- Covers a wafer cassette box against dust; 20,000 a year, washed, 10 to 55 °C. Datum: box centre on the bench; x right, y rear, z up, in mm.
- Base seat: 213 × 194 at z 45 ahead of y −57, 208 × 189 at z 133 behind y −8. A lip 5.5 high stands 2.5 inside it; a front sill, 102 wide, rises 1.5.
- Hinge eyes: 5.25 bore, 3.9 mouth upward, at x ±47 and ±67, y 106, z 133. Release near 220°.
- Latch slider: grips a blade 2.2 × 16, front face y −103, lower edge z 40.5. Runs 44 rightward from x −27; its sprung pip, from x −18, clears it by 0.25. Lift 30 N.
- Base keeper, under which the slider hooks: x −42 to 0, front y −100.4, z 42.5 to 46.5. Its finger tab, x −50 to −42, runs forward to y −111.
- Inside: cassette top z 157; cushion needs 20, on rings 11/7.5 at y ±42.
- Outside: card 80 wide in front; envelope studs, 4.5, at ±74, ±53.5.
- Box above: 35 N, side recesses from x ±82, 83 long; floor pockets, 2 deep, over the studs.

Dust, a latch and a stacked box set this shape. It is a 2 mm polypropylene hood, injection moulded. The flat top at z 190 leaves 31 mm over the cassette, enough for the cushion and its 4 mm rings.

The skirt follows the stepped seat and hangs outside the lip with 0.5 mm of play. Two hollow ribs, 6 mm high, start at x 83 and so enter the upper box's recesses with about 1 mm to spare sideways.

The hinge pins are 5 mm across, too big for the 3.9 mm mouths. One flat brings them to 4.4 mm at 220°, where the lid is meant to come out.

The latch blade stands on a 2.5 mm web, with a finger tab as the slider's right stop. Two bumps, 1.4 mm high, catch the pip near its end positions, and a square-faced barb keeps the slider on.

In front, two ribs bow the card against two clips. Pins and bump feet lie on the mould's parting, which saves side cores.

The part in CadQuery (millimetres):

```python
"""Lid."""

import cadquery as cq
from math import atan2, cos, radians, sin, tan

WALL = 2
DRAFT, RIB_DRAFT, SHUT_DRAFT = 1, 0.5, 3
PLAY = 0.25  # at the slider and the hinge
FAR = 250  # past the box on every side
RIM_W, RIM_D, RIM_R, RIM_DRAFT = 213, 194, 17, 1.5
RIM_LOW, RIM_HIGH = 45, 133
KNEE_LOW, KNEE_HIGH, KNEE_R = -57, -8, 4
SKIRT_H, SKIRT_R = 9, 2.5
FLANGE_T = 2.5
FLANGE_LOW = RIM_LOW - FLANGE_T
FRONT = -RIM_D / 2
TUB_FRONT = -75
GATE_D, GATE_POINT = 2.5, 118  # mark where the lid's sprue is drilled off
TOP_W, TOP_D, TOP_Z = 188, 165, 190
HOOD_SIDE_DRAFT, HOOD_FRONT_DRAFT, HOOD_REAR_DRAFT = 3, 4.5, 9
CORNER_R = 12
TOP_R = 5
ROOT_R = 0.8
BOSS_Y, BOSS_D, BOSS_BORE, BOSS_H = 42, 11, 7.5, 4
STACK_X, STACK_L, STACK_H, STACK_R = 83, 81, 6, 3
STUD_X, STUD_Y, STUD_D, STUD_H = 74, 53.5, 4.5, 2.5
SEAT_X = 82
SEAT_D = 24
DISH_DEPTH, DISH_DRAFT = 2, 60
SHELF_Z, SHELF_W = 59, 100
BAFFLE_Y, BAFFLE_T = -92.8, 1.4
CARD_Y, CARD_W, CARD_FLARE, CARD_SPLAY = -85.2, 82, 45, 5
CARD_RIB_X, CARD_RIB_OUT, CARD_RIB_TOP = 24, 4.5, 105
CLIP_X, CLIP_GAP, CLIP_KNEE, CLIP_TOP = 38, 1.7, 97, 114
PIN_D = 5
PIN_FLAT = 0.6
HINGE_X, HINGE_Y, HINGE_Z, HINGE_W = 57, 106, RIM_HIGH, 23
LUG_T = 3
CHEEK_T, CHEEK_R = 2.5, 4.5
CHEEK_RISE = 19
BRACE_SLOPE = 30
CHEEK_PLAY = 0.3
RELEASE_ANGLE = 220
RAIL_Y, RAIL_Z, RAIL_T, RAIL_H, RAIL_R = -103, 40.5, 2.2, 16, 1
RAIL_LEFT, RAIL_RIGHT, RAIL_LEAD = -47, 39, 10
GROOVE_W = 2.4
WEB_T = 2.5
WEB_Z = RAIL_Z + RAIL_H - WALL - WEB_T
TAB_Y, TAB_ROOT, TAB_T, TAB_TOP, TAB_R = -111, RAIL_Y + RAIL_T - PLAY, 4.5, 58, 3
KEEPER_T = 4
NOTCH_W, NOTCH_H, NOTCH_DRAFT = 102, KEEPER_T - FLANGE_T, 45
BUMP_H, BUMP_TIP, BUMP_R, BUMP_RAMP = 1.4, 1.4, 0.6, 45  # detents on the rail
BARB_FLANK, BARB_R = 0, 0.1  # barb and pip meet square, so that a push doesn't lift the pip
SLIDER_X, SLIDER_W = -27, 26
WING_T = 2.5
WING_SPLAY = 7
WING_FLARE = 3
SPRING_Z = 5.5
SPRING_H = 5.5
PIP_X = 9
PIP_TO_BUMP, PIP_TO_BARB = 3, 2.4  # between their middles at rest


def lean(length, angle):
    return length * tan(radians(angle))


def wing_x(y, z):
    """From the slider's middle to the outside of a wing, at that y and z of the box."""
    return SLIDER_W / 2 + WING_T + lean(RAIL_Y - y, WING_FLARE) + lean(z - RAIL_Z, WING_SPLAY)


RAIL_SLANT = [(RAIL_LEFT, RAIL_Z), (RAIL_LEFT + RAIL_LEAD, RAIL_Z),
              (RAIL_LEFT + lean(WEB_Z - RIM_LOW, SHUT_DRAFT), WEB_Z), (RAIL_LEFT, RIM_LOW)]
TAB_LEAN = lean(TAB_TOP - RIM_LOW, DRAFT)
TRAVEL = RAIL_RIGHT - TAB_T + TAB_LEAN - wing_x(TAB_ROOT - TAB_LEAN, TAB_TOP) - SLIDER_X


def prism(plane, corners):
    """An outline run out both ways from its plane."""
    return cq.Workplane(plane).workplane(offset=-FAR).polyline(corners).close().extrude(2 * FAR)


def beyond(origin, normal):
    """All that lies past a plane, on the side that its normal points to."""
    return cq.Workplane(cq.Plane(origin, normal=normal)).rect(4 * FAR, 4 * FAR).extrude(2 * FAR)


def frustum(xs, ys, zs, angles):
    """A block on xs by ys at zs[0]. Its left, right, front and rear faces lean out by angles as far as zs[1]."""
    left, right, front, rear = (lean(abs(zs[1] - zs[0]), angle) for angle in angles)
    across = prism("XZ", [(xs[0], zs[0]), (xs[1], zs[0]), (xs[1] + right, zs[1]), (xs[0] - left, zs[1])])
    along = prism("YZ", [(ys[0], zs[0]), (ys[1], zs[0]), (ys[1] + rear, zs[1]), (ys[0] - front, zs[1])])
    return across.intersect(along)


def wedge(width, flare, splay):
    """A block of this width at the origin, which widens forward by flare and upward by splay."""
    block = cq.Workplane().box(FAR, FAR / 5, FAR)
    for side in (1, -1):
        block = block.intersect(beyond((side * width / 2, 0, 0), (-side, -lean(1, flare), lean(1, splay))))
    return block


def dish(d, inset):
    """What is taken out for a round seat with a floor of diameter d at z = 0, or for the bulge behind it."""
    r = (d + inset / 2) / 2
    cone = cq.Solid.makeCone(r, r + lean(2 * DISH_DEPTH, DISH_DRAFT), 2 * DISH_DEPTH, cq.Vector(0, 0, -inset))
    return cq.Workplane(obj=cone).edges("<Z").fillet(WALL + inset)


def rib_section(plane, thick, root_z, angle=RIB_DRAFT):
    """An upright plate, end on to the plane, that thins both ways from root_z."""
    run = thick / 2 / lean(1, angle)
    return prism(plane, [(thick / 2, root_z), (0, root_z + run), (-thick / 2, root_z), (0, root_z - run)])


def under_rim(rise):
    """All that lies under the stepped rim line, offset by rise."""
    shift = rise * tan(atan2(RIM_HIGH - RIM_LOW, KNEE_HIGH - KNEE_LOW) / 2)
    low, high = RIM_LOW + rise, RIM_HIGH + rise
    room = prism("YZ", [(-FAR, -FAR), (FAR, -FAR), (FAR, high), (KNEE_HIGH - shift, high), (KNEE_LOW - shift, low), (-FAR, low)])
    return room.edges("|X").filter(lambda e: abs(e.Center().y) < FAR / 2).fillet(KNEE_R)


def rim(inset, bottom, top):
    """A plate that follows the stepped rim line, from bottom to top above it."""
    grow = lean(RIM_LOW, RIM_DRAFT) - inset
    outline = cq.Sketch().rect(RIM_W + 2 * grow, RIM_D + 2 * grow).vertices().fillet(RIM_R + grow)
    plate = cq.Workplane().placeSketch(outline).extrude(TOP_Z, taper=RIM_DRAFT)
    return plate.intersect(under_rim(top)).cut(under_rim(bottom))


def notch():
    """The step in the skirt's edge at the latch, which the base's sill fills."""
    return frustum((-NOTCH_W / 2, NOTCH_W / 2), (FRONT, TUB_FRONT), (RIM_LOW + NOTCH_H, FLANGE_LOW), (NOTCH_DRAFT, NOTCH_DRAFT, SHUT_DRAFT, 0))


def hood(inset):
    """The lid's body, or with inset = WALL the room in it."""
    x, y = TOP_W / 2 - inset, TOP_D / 2 - inset
    grow = lean(2 * TOP_R, HOOD_SIDE_DRAFT) - inset
    stack_rib = frustum((STACK_X - grow, TOP_W / 2 + grow), (-STACK_L / 2 - grow, STACK_L / 2 + grow),
                        (TOP_Z - 2 * TOP_R, TOP_Z + STACK_H - inset), [-HOOD_SIDE_DRAFT] * 4)
    stack_rib = stack_rib.edges("not <Z").fillet(STACK_R - inset)
    recess = (
        wedge(CARD_W + inset, CARD_FLARE, CARD_SPLAY)
        .intersect(beyond((0, 0, 0), (0, -1, lean(1, DRAFT))))
        .intersect(beyond((0, 0, 0), (0, 0, 1)))
    )
    recess = recess.faces(">Y").edges("not |X").fillet(WALL + inset)
    shelf = frustum((inset - SHELF_W / 2, SHELF_W / 2 - inset), (FRONT + inset, 0), (RIM_LOW, SHELF_Z - inset), [-RIM_DRAFT] * 4)
    shelf = shelf.edges("not(<Z or >Z)").fillet(WALL - inset / 2)

    body = frustum((-x, x), (-y, y), (TOP_Z, 0), (HOOD_SIDE_DRAFT, HOOD_SIDE_DRAFT, HOOD_FRONT_DRAFT, HOOD_REAR_DRAFT))
    body = body.intersect(beyond((0, 0, TOP_Z - inset), (0, 0, -1)))
    body = body.edges("not(<Z or >Z)").fillet(CORNER_R - inset)
    body = body.faces(">Z").edges().fillet(TOP_R - inset)
    # Four seats that run out over the side edges
    seat = dish(SEAT_D, inset)
    for seat_x in (-SEAT_X, SEAT_X):
        for seat_y in (-STUD_Y, STUD_Y):
            body = body.cut(seat.translate((seat_x, seat_y, TOP_Z - DISH_DEPTH)))
    body = body.union(stack_rib).union(stack_rib.rotate((0, 0, 0), (0, 0, 1), 180))
    # Skirt
    skirt = rim(inset, -WALL, SKIRT_H - inset)
    shoulder = skirt.faces().filter(lambda f: f.normalAt().z > 0.3)
    skirt = (
        shoulder.edges()
        .filter(lambda e: max(abs(e.Center().x), abs(e.Center().y)) > RIM_D / 2 - RIM_R)
        .fillet(SKIRT_R - inset)
    )
    # The root runs where the walls stand on the shoulder
    walls = cq.Compound.makeCompound(body.faces().vals())
    ledge = cq.Compound.makeCompound(shoulder.vals())

    def at_root(edge):
        middle = cq.Vertex.makeVertex(*edge.positionAt(0.5).toTuple())
        return ledge.distance(middle) < 0.001 and walls.distance(middle) < 0.001

    body = body.union(skirt).edges().filter(at_root).fillet(ROOT_R + inset)
    # Card recess, which runs out toward the top, and the shelf under it
    return body.cut(recess.translate((0, CARD_Y + inset, SHELF_Z - inset))).union(shelf)


def ridge(tip, high, flanks, radius):
    """Outline from above of a round-topped ridge that points to +y, with the angles of its left and right flanks."""
    left, right = (tip / 2 + lean(high + PLAY, angle) for angle in flanks)
    corners = [(tip / 2, high), (-tip / 2, high), (-left, -PLAY), (right, -PLAY), (tip / 2, high)]
    return cq.Sketch().polygon(corners).vertices(">Y").fillet(radius)


def rail():
    """A blade on a web, with a finger tab at its right end."""
    back, top = RAIL_Y + RAIL_T, RAIL_Z + RAIL_H
    skirt_y, skirt_z = FRONT + lean(NOTCH_H, RIM_DRAFT), RIM_LOW + NOTCH_H
    bump = ridge(BUMP_TIP, BUMP_H, (BUMP_RAMP, BUMP_RAMP), BUMP_R)
    barb = ridge(BUMP_TIP, BUMP_H, (BARB_FLANK, BUMP_RAMP), BARB_R)
    blade = prism("YZ", [
        (RAIL_Y, RIM_LOW), (RAIL_Y + lean(RIM_LOW - RAIL_Z, DRAFT), RAIL_Z),
        (back - lean(WEB_Z - RAIL_Z, RIB_DRAFT), RAIL_Z), (back, WEB_Z),
        (skirt_y - lean(WEB_Z - skirt_z, DRAFT), WEB_Z), (skirt_y, skirt_z), (FRONT + WALL, skirt_z), (FRONT + WALL, SHELF_Z),
        (back + GROOVE_W + lean(SHELF_Z - WEB_Z - WEB_T, DRAFT), SHELF_Z), (back + GROOVE_W, WEB_Z + WEB_T),
        (back, WEB_Z + WEB_T), (back - lean(WALL, DRAFT), top), (RAIL_Y + lean(top - RIM_LOW, RIB_DRAFT), top)])
    blade = blade.edges(cq.selectors.NearestToPointSelector((0, RAIL_Y, top))).fillet(RAIL_R)
    tab = cq.Sketch().polygon([(0, TAB_ROOT), (lean(TAB_ROOT - TAB_Y, WING_FLARE), TAB_Y), (TAB_T, TAB_Y), (TAB_T, TAB_ROOT), (0, TAB_ROOT)])
    tab_origin = (RAIL_RIGHT - TAB_T, 0, RIM_LOW)
    upper = cq.Workplane(origin=tab_origin).placeSketch(tab).extrude(TAB_TOP - RIM_LOW, taper=DRAFT)
    upper = upper.faces(">Z").edges("<Y").fillet(TAB_R)
    lower = cq.Workplane(origin=tab_origin).placeSketch(tab).extrude(RAIL_Z - RIM_LOW, taper=DRAFT)
    blade = blade.union(upper).union(lower)
    ends = rib_section("XZ", RAIL_RIGHT - RAIL_LEFT, RIM_LOW, SHUT_DRAFT)
    blade = blade.intersect(ends.translate(((RAIL_LEFT + RAIL_RIGHT) / 2, 0, 0)))
    # The slanted end passes the base's tab
    blade = blade.cut(cq.Workplane("XZ", origin=(0, back, 0)).polyline(RAIL_SLANT).close().extrude(RAIL_T))
    # The pip clicks over a bump near each end and runs free between them; a barb keeps the slider on the rail
    for x, outline in ((-PIP_TO_BARB, barb), (PIP_TO_BUMP, bump), (TRAVEL - PIP_TO_BUMP, bump)):
        plane = cq.Plane((SLIDER_X + PIP_X + x, RAIL_Y, RIM_LOW), (-1, 0, 0), (0, 0, 1))
        catch = cq.Workplane(plane).placeSketch(outline).extrude(RAIL_Z + SPRING_Z + SPRING_H - RIM_LOW, taper=RIB_DRAFT)
        blade = blade.union(catch)
    return blade


def knuckle():
    """Two cheeks that run over the skirt and up the rear wall, with a pin through them."""
    slope, release = radians(BRACE_SLOPE), radians(RELEASE_ANGLE)
    tangent = (HINGE_Y + CHEEK_R * sin(slope), HINGE_Z + CHEEK_R * cos(slope))
    cheek = (
        cq.Workplane("YZ", origin=(-CHEEK_T, 0, 0))
        .moveTo(TOP_D / 2, RIM_HIGH)
        .lineTo(HINGE_Y - CHEEK_R, HINGE_Z)
        .threePointArc((HINGE_Y, HINGE_Z - CHEEK_R), tangent)
        .lineTo(TOP_D / 2, RIM_HIGH + CHEEK_RISE)
        .close()
        .extrude(2 * CHEEK_T)
        .intersect(rib_section("XZ", CHEEK_T, RIM_HIGH, DRAFT))
    )
    plane = cq.Plane((-HINGE_W / 2, HINGE_Y, HINGE_Z), (0, cos(release), sin(release)), (1, 0, 0))
    pin = (
        cq.Workplane(plane)
        .circle(PIN_D / 2)
        .extrude(HINGE_W)
        .cut(cq.Workplane(plane).center(PIN_D - PIN_FLAT, 0).rect(PIN_D, PIN_D).extrude(HINGE_W))
        .intersect(rib_section("XZ", HINGE_W - PLAY, RIM_HIGH, SHUT_DRAFT))
    )
    cheek_x = (HINGE_W - 2 * (LUG_T + CHEEK_PLAY) - CHEEK_T) / 2
    return pin.union(cheek.translate((-cheek_x, 0, 0))).union(cheek.translate((cheek_x, 0, 0)))


rib_y = CARD_Y - CARD_RIB_OUT
card_rib = prism("YZ", [(rib_y, SHELF_Z), (CARD_Y + WALL / 2, SHELF_Z), (CARD_Y + WALL / 2, CARD_RIB_TOP),
                        (rib_y + lean(CLIP_KNEE - SHELF_Z, DRAFT), CLIP_KNEE)])
card_rib = card_rib.intersect(rib_section("XZ", WALL, SHELF_Z))
clip = prism("XZ", [(CLIP_X, SHELF_Z), (SHELF_W / 2, SHELF_Z), (SHELF_W / 2, CLIP_TOP),
                    (CLIP_X + lean(CLIP_KNEE - SHELF_Z, DRAFT), CLIP_KNEE)])
clip = clip.intersect(rib_section("YZ", WALL, SHELF_Z))

lid = hood(0).cut(under_rim(0))
# Card holder: two ribs bow the card against two clips
for x in (-CARD_RIB_X, CARD_RIB_X):
    lid = lid.union(card_rib.translate((x, 0, 0)))
for angle in (0, 180):
    lid = lid.union(clip.rotate((0, 0, 0), (0, 0, 1), angle).translate((0, CARD_Y - CLIP_GAP - WALL / 2, 0)))
lid = lid.union(rail())
hinge = knuckle()
for x in (-HINGE_X, HINGE_X):
    lid = lid.union(hinge.translate((x, 0, 0)))
lid = lid.cut(hood(WALL)).cut(notch())
# A baffle carries the rim's inner edge on under the shelf
lid = lid.union(frustum((-SHELF_W / 2 + WALL / 2, SHELF_W / 2 - WALL / 2), (BAFFLE_Y, BAFFLE_Y + BAFFLE_T),
                        (RIM_LOW + SKIRT_H - WALL, SHELF_Z - WALL), [DRAFT] * 4))
# Studs for a document envelope
stud = cq.Workplane().circle(STUD_D / 2).extrude(STUD_H, taper=SHUT_DRAFT).faces(">Z").edges().fillet(STUD_D / 4)
for x in (-STUD_X, STUD_X):
    for y in (-STUD_Y, STUD_Y):
        lid = lid.union(stud.translate((x, y, TOP_Z - DISH_DEPTH)))
# Gate mark
lid = lid.cut(cq.Workplane(obj=cq.Solid.makeCone(
    GATE_D / 2, 0, lean(GATE_D / 2, 90 - GATE_POINT / 2), cq.Vector(0, 0, TOP_Z), cq.Vector(0, 0, -1))))
# Ring bosses for a wafer cushion
taper = lean(BOSS_H, DRAFT)
boss = cq.Workplane(obj=cq.Solid.makeCone(BOSS_D / 2 - taper, BOSS_D / 2, BOSS_H)).cut(
    cq.Workplane(obj=cq.Solid.makeCone(BOSS_BORE / 2 + taper, BOSS_BORE / 2, BOSS_H)))
for y in (-BOSS_Y, BOSS_Y):
    lid = lid.union(boss.translate((0, y, TOP_Z - WALL - BOSS_H)))

result = lid
```
